- Datum: upper M2 pin at 0, lower M2 pin at 28 mm.
- What it does: links an upper knuckle of a hand exoskeleton to the seat on the little finger's middle segment. It also limits the end joint both ways by landing on the tip strut, which shares its upper pin.
- Both ends sit in gaps 3 mm wide.
- The tip strut swings 22° relative to this part. With the end joint open, its web lies parallel to the pin line, 5 mm in front.
- With the end joint bent, its crossbar lies 3 mm behind the pin line, 16 to 20.5 mm from the upper pin.
- Stall load on either stop: up to 1 N m about the upper pin.
- Quantity: 20 a year.

Everything here happens inside a 3 mm gap, so the stay is a flat blade, 2.6 mm thick. Its rear edge is straight, 3 mm behind the pin line, and lies flat against the crossbar.

The front edge could meet the web anywhere. I let it swell to 5 mm between 16 and 20.5 mm from the upper pin, opposite the crossbar. Both stops then load the same place, where the blade is 8 mm deep, and a long lever keeps the force down: 1 N m at 18 mm is 55 N.

The lower pin answers with 1,000 / 28 = 36 N, which bends the blade by 36 x 9.75 = 350 N mm at the stop. At 8 mm deep that is 13 MPa; a plain 6 mm blade would see 22 MPa. It is printed in resin on edge, with both 2.1 mm holes drilled in line.

The model, in FreeCAD:

```python
"""Little second stay, from the upper pin at the origin to the lower pin along +X: a flat tongue, deepest where it swings between the tip strut's web, on its +Z side, and crossbar."""

import FreeCAD as App
import Part
from FreeCAD import Vector

LEAD_IN = 0.3
PIVOT_HOLE = 2.1
EYE_D = 6
TONGUE_W = 2.6
QUADRANT_IN = 16
QUADRANT_R = 20.5
STAY_SWELL = 5


def bore(diameter, length):
    """A hole along Y with a lead-in at both mouths."""
    r, half = diameter / 2, length / 2
    points = [(0, -half - 1), (r + LEAD_IN, -half - 1), (r + LEAD_IN, -half), (r, LEAD_IN - half), (r, half - LEAD_IN),
              (r + LEAD_IN, half), (r + LEAD_IN, half + 1), (0, half + 1)]
    profile = Part.makePolygon([Vector(x, y, 0) for x, y in points + points[:1]])
    return Part.Face(profile).revolve(Vector(0, 0, 0), Vector(0, 1, 0), 360)


def shaped_bar(length, *outline):
    """A link seen from the side: two eyes, and that outline between them."""
    eye = EYE_D / 2
    top = Part.makePolygon([Vector(x, 0, z) for x, z in outline])
    near_eye = Part.Arc(Vector(0, 0, eye), Vector(-eye, 0, 0), Vector(0, 0, -eye)).toShape()
    bottom = Part.LineSegment(Vector(0, 0, -eye), Vector(length, 0, -eye)).toShape()
    far_eye = Part.Arc(Vector(length, 0, -eye), Vector(length + eye, 0, 0), Vector(length, 0, eye)).toShape()
    return Part.Face(Part.Wire(top.Edges + [near_eye, bottom, far_eye]))


length, eye = 28, EYE_D / 2
side = shaped_bar(length, (length, eye), (QUADRANT_R, STAY_SWELL), (QUADRANT_IN, STAY_SWELL), (0, eye))

result = side.translated(Vector(0, -TONGUE_W / 2, 0)).extrude(Vector(0, TONGUE_W, 0))
for x in (0, length):
    result = result.cut(bore(PIVOT_HOLE, TONGUE_W).translated(Vector(x, 0, 0)))

Part.show(result)
```
